We need ten a year of a part that hangs under a pouch cell in a spinning drone and carries the control board.

Datum: the cell's centre; z points away from this part.

- Cell: 35 × 18 × 5 mm, x lengthwise, last 5 mm taped at +x. It slides in towards +x and pulls with 8 N towards (0.60, 0.80, 0.03).
- Board: 2 g, 0.8 mm thick, normal (0.05, 0.27, 0.96), removable. On its cell side, 1.5 mm holes lie at (5.1, 7.9, -13.5), (-5.8, -4.6, -9.4) and (16.5, 5.0, -13.2), each 1.8 mm from an edge.
- Carbon rods, 0.8 mm: two aim at (-15.2, -1.5, -4.8), from the directions (-0.27, -0.80, -0.54) and (-0.99, 0.03, -0.10); one aims at (-5, -7.5, -4.6), from the direction (-0.14, -0.86, -0.48).
- Tracking ball, 4.5 mm, at (-8.6, -9.4, -6.5).
- Jig screws, 1.4 mm, at (-10, -1.5) and (-0.75, 0).

Cell, board and rods all sit at different angles, so I print the part in PA12 powder with its glue face level, and drill the bores afterwards.

Four 8 mm feet, 0.8 mm thick and joined by 3.5 mm bars, are glued to the cell. They stay 0.3 mm clear of its tape. Two lugs at the +y side and one at the +x end place the cell, and the spin drives it on to them, so they also back the glue.

Three legs reach down to the board's holes. Each is 3.2 mm thick at the board and widens to about 4 mm at its foot. A 1.1 mm pilot hole, 4.1 mm deep, takes a 1.4 × 4 mm thread-forming screw, with 3.2 mm in the nylon. The board can so be taken off its legs without touching glue. A lip on each leg stands 0.1 mm off the board's edge and places it.

Two 4 mm knobs with tapered bosses hold the rods.

The part in CadQuery (millimetres):

```python
"""Board cradle. Glued under the rear cell; the board is screwed to its three legs, whose lips place it"""

import math
import cadquery as cq


def location(point, angles=(0, 0, 0)):
    """A frame at point, turned about its own x, then y, then z."""
    x, y, z = angles
    return (
        cq.Location(cq.Vector(point))
        * cq.Location(cq.Vector(), cq.Vector(1, 0, 0), x)
        * cq.Location(cq.Vector(), cq.Vector(0, 1, 0), y)
        * cq.Location(cq.Vector(), cq.Vector(0, 0, 1), z)
    )


GLUE = 0.05  # bond line
NODE_D = 5
NODE_LEFT = location((-12.8, -0.7, NODE_D / 2))
NODE_REAR = location((5.5, 10.5, NODE_D / 2))
LEFT_CELL = location((-52.1, -0.8, 43.2), (-20, 20, -53.5))
REAR_CELL = location((6.3, 44.6, 29.2), (2, 26, 29))
BOARD = location((7.3, 45.2, 16.2), (-14, 20, -27))
ROD_STEP = 0.1
SOCKET_D, SOCKET_LEAD, DRILL_POINT = 0.9, 0.3, 0.27  # every socket is a drilled bore, closed all round the rod
BOSS_TIP_D, BOSS_ROOT_D = 2.4, 2.8
MARKER_D, MARKER_STUB_D = 4.5, 2.6
CELL_L, CELL_W, CELL_T, CELL_TAPE = 35, 18, 5, 5
CELL_FACE = CELL_T / 2 + GLUE
PAD_D = 8
PAD_T = 0.8
TAPE_MARGIN = 0.3
FAR_PAD = LEFT_CELL * location((CELL_TAPE - CELL_L / 2 + TAPE_MARGIN + PAD_D / 2, 2.2, CELL_FACE))
FAR_KNOB = (-1.4, -1.8, 2.1)
SADDLE_BAR, SADDLE_KNOB_D = 3.5, 4
CRADLE_FEET = [(-12.5, -1.5), (-4.5, -5), (3, 5), (8.2, 5)]  # under the rear cell
CRADLE_KNOBS = [(-15.2, -1.5, -4.8), (-5, -7.5, -4.6)]
JIG_HOLES = [(-10, -1.5), (-0.75, 0)]  # for the M1.4 screws that hold it on the jig
LUG_W, LUG_T, LUG_H, LUG_LEAD = 2.5, 1, 2.5, 0.4  # each cell is set against two lugs at its side and one at its taped end
LUG_SIDE, LUG_END = CELL_W / 2 + GLUE, CELL_L / 2 + GLUE
CRADLE_LUGS = [(CRADLE_FEET[0], 90), (CRADLE_FEET[2], 90), (CRADLE_FEET[3], 0)]
BOARD_T = 0.8
BOARD_HOLES, BOARD_HOLE_D, HOLE_EDGE = [(-10.2, 4.5), (-3.8, -11.2), (-2.3, 13.3)], 1.5, 1.8  # the third is in an ear beside the motor's socket
BOARD_LEGS = [(CRADLE_FEET[2], 180), (CRADLE_FEET[1], 270), (CRADLE_FEET[3], 90)]  # for each hole: its leg's foot, and the way to the board's edge
LEG_D, LEG_L, LEG_ROOT_D, LIP_W, LIP_T, LIP_PLAY = 3.2, 3.6, 4.4, 1.8, 0.8, 0.1
PILOT_D = 1.1
PILOT_DEPTH = 4.1
FRAMES = {"Left node": NODE_LEFT, "Rear node": NODE_REAR, "Board cradle": REAR_CELL, "Far pad": FAR_PAD}


def end(piece, point, reach, stop, spare=GLUE):
    """A rod's end: it aims at point, stops at stop and leaves its boss at reach; its bore is spare deeper."""
    return dict(piece=piece, point=cq.Vector(point), reach=reach, stop=stop, spare=spare)


def fed(piece, point, reach, tail):
    """The rod is fed in through this node from behind, and ends flush at tail beyond point"""
    return end(piece, point, reach, -tail)


RODS = {
    "Rear board strut": (fed("Rear node", (-0.2, -1, 3.2), 3.3, 2.3), end("Board cradle", CRADLE_KNOBS[1], reach=6.5, stop=1)),
    "Left board strut": (fed("Left node", (1.1, 0, 1.7), 4.2, 4.6), end("Board cradle", CRADLE_KNOBS[0], reach=5.4, stop=1.4)),
    "Cell tie": (end("Board cradle", CRADLE_KNOBS[0], reach=6, stop=1.4), end("Far pad", FAR_KNOB, reach=5.5, stop=0.5)),
}
MARKER, MARKER_ROOT = (-8.6, -9.4, -6.5), CRADLE_KNOBS[1]


def placed(frame, point):
    return cq.Vector((frame * cq.Location(cq.Vector(point))).toTuple()[0])


def turned(frame, way):
    return placed(frame, way) - placed(frame, (0, 0, 0))


def rod_line(name):
    """Where a rod starts, the way it points, and its cut length."""
    first, last = RODS[name]
    a, b = (placed(FRAMES[e["piece"]], e["point"]) for e in (first, last))
    way = (b - a).normalized()
    return a + way * first["stop"], way, ROD_STEP * round(((b - a).Length - first["stop"] - last["stop"]) / ROD_STEP)


def sockets(piece):
    """For each rod on a piece: the frame of its mouth (z outward), the boss's length, and the bore's depth."""
    back, found = FRAMES[piece].inverse, []
    for name, ends in RODS.items():
        start, way, length = rod_line(name)
        for e, tip, out in zip(ends, (start, start + way * length), (way, way * -1)):
            if e["piece"] == piece:
                out = turned(back, out)
                origin = e["point"] + out * e["reach"]
                mouth = cq.Location(cq.Plane(origin, normal=out))
                found.append((mouth, e["reach"], (origin - placed(back, tip)).Length + e["spare"]))
    return found


def drill(mouth, d, depth, lead=SOCKET_LEAD):
    """A drilled hole with its point and its lead-in, from a frame whose z points out of it."""
    r = d / 2
    hole = (
        cq.Workplane("XZ")
        .polyline([(0, 1), (0, -depth - DRILL_POINT * d / SOCKET_D), (r, -depth), (r, -lead), (r + lead, 0), (r + lead, 1)])
        .close()
        .revolve(360, (0, 0, 0), (0, 1, 0))
    )
    return cq.Workplane(obj=hole.val().moved(mouth))


def strut(a, b, d, end_d=None):
    a, b = cq.Vector(a), cq.Vector(b)
    if end_d:
        solid = cq.Solid.makeCone(d / 2, end_d / 2, (b - a).Length, a, b - a)
    else:
        solid = cq.Solid.makeCylinder(d / 2, (b - a).Length, a, b - a)
    return cq.Workplane(obj=solid)


def ball(centre, r):
    return cq.Workplane("XY", origin=centre).sphere(r)


def rib(points, width, frame):
    """A profile in the frame's XZ plane, extruded evenly to both sides."""
    solid = cq.Workplane("XZ", origin=(0, width / 2, 0)).polyline(points).close().extrude(width)
    return cq.Workplane(obj=solid.val().moved(frame))


def feet_plate(feet):
    pads = [cq.Workplane("XY", origin=(x, y, -CELL_FACE)).circle(PAD_D / 2).extrude(-PAD_T) for x, y in feet]
    plate = pads[0]
    for pad in pads[1:]:
        plate = plate.union(pad)
    for (ax, ay), (bx, by) in zip(feet, feet[1:]):
        bar = (
            cq.Workplane("XY", origin=((ax + bx) / 2, (ay + by) / 2, -CELL_FACE))
            .slot2D(math.hypot(bx - ax, by - ay) + SADDLE_BAR, SADDLE_BAR, math.degrees(math.atan2(by - ay, bx - ax)))
            .extrude(-PAD_T)
        )
        plate = plate.union(bar)
    return plate


def lug(foot, angle):
    """Each arm runs under the cell and turns up beside it, with a lead-in."""
    face = LUG_SIDE - foot[1] if angle == 90 else LUG_END - foot[0] * math.cos(math.radians(angle))
    points = [(0, 0), (0, -PAD_T), (face + LUG_T, -PAD_T), (face + LUG_T, LUG_H), (face + LUG_LEAD, LUG_H), (face, LUG_H - 2 * LUG_LEAD), (face, 0)]
    return rib(points, LUG_W, location((*foot, -CELL_FACE), (0, 0, angle)))


def leg_seats():
    """The ends of the cradle's legs: z points out of each through the board, and x to the board's edge."""
    board = REAR_CELL.inverse * BOARD
    return [
        board * location((*hole, BOARD_T), (0, 0, way)) * location((0, 0, 0), (180, 0, 0))
        for hole, (_, way) in zip(BOARD_HOLES, BOARD_LEGS)
    ]


edge = HOLE_EDGE + LIP_PLAY
LIP = [(0, 0), (0, -LEG_D), (edge + LIP_T, -LIP_T), (edge + LIP_T, BOARD_T), (edge + SOCKET_LEAD, BOARD_T), (edge, BOARD_T - SOCKET_LEAD), (edge, 0)]

part = feet_plate(CRADLE_FEET)
for knob in CRADLE_KNOBS:
    part = part.union(ball(knob, SADDLE_KNOB_D / 2))
for mouth, reach, _ in sockets("Board cradle"):
    part = part.union(strut(placed(mouth, (0, 0, -reach)), placed(mouth, (0, 0, 0)), BOSS_ROOT_D, BOSS_TIP_D))

for seat, (foot, _) in zip(leg_seats(), BOARD_LEGS):
    knee = placed(seat, (0, 0, -LEG_L))
    part = (
        part.union(strut(knee, placed(seat, (0, 0, 0)), LEG_D))
        .union(rib(LIP, LIP_W, seat))
        .union(ball(knee.toTuple(), LEG_D / 2 + 0.15))
        .union(strut(knee, (*foot, -CELL_T / 2 + 1), LEG_D, LEG_ROOT_D))
    )

part = part.union(strut(MARKER_ROOT, MARKER, MARKER_STUB_D)).cut(ball(MARKER, MARKER_D / 2 + GLUE))

# nothing but the lugs rises past the cell's face
part = part.cut(cq.Workplane("XY", origin=(0, 0, -CELL_FACE)).box(100, 100, 50, centered=(True, True, False)))
for foot, angle in CRADLE_LUGS:
    part = part.union(lug(foot, angle))

part = part.cut(
    cq.Workplane("XY", origin=(0, 0, -CELL_FACE)).pushPoints(JIG_HOLES).circle(BOARD_HOLE_D / 2).extrude(-2 * PAD_T)
)
for mouth, _, depth in sockets("Board cradle"):
    part = part.cut(drill(mouth, SOCKET_D, depth))
for seat in leg_seats():
    part = part.cut(drill(seat, PILOT_D, PILOT_DEPTH))

result = part
```
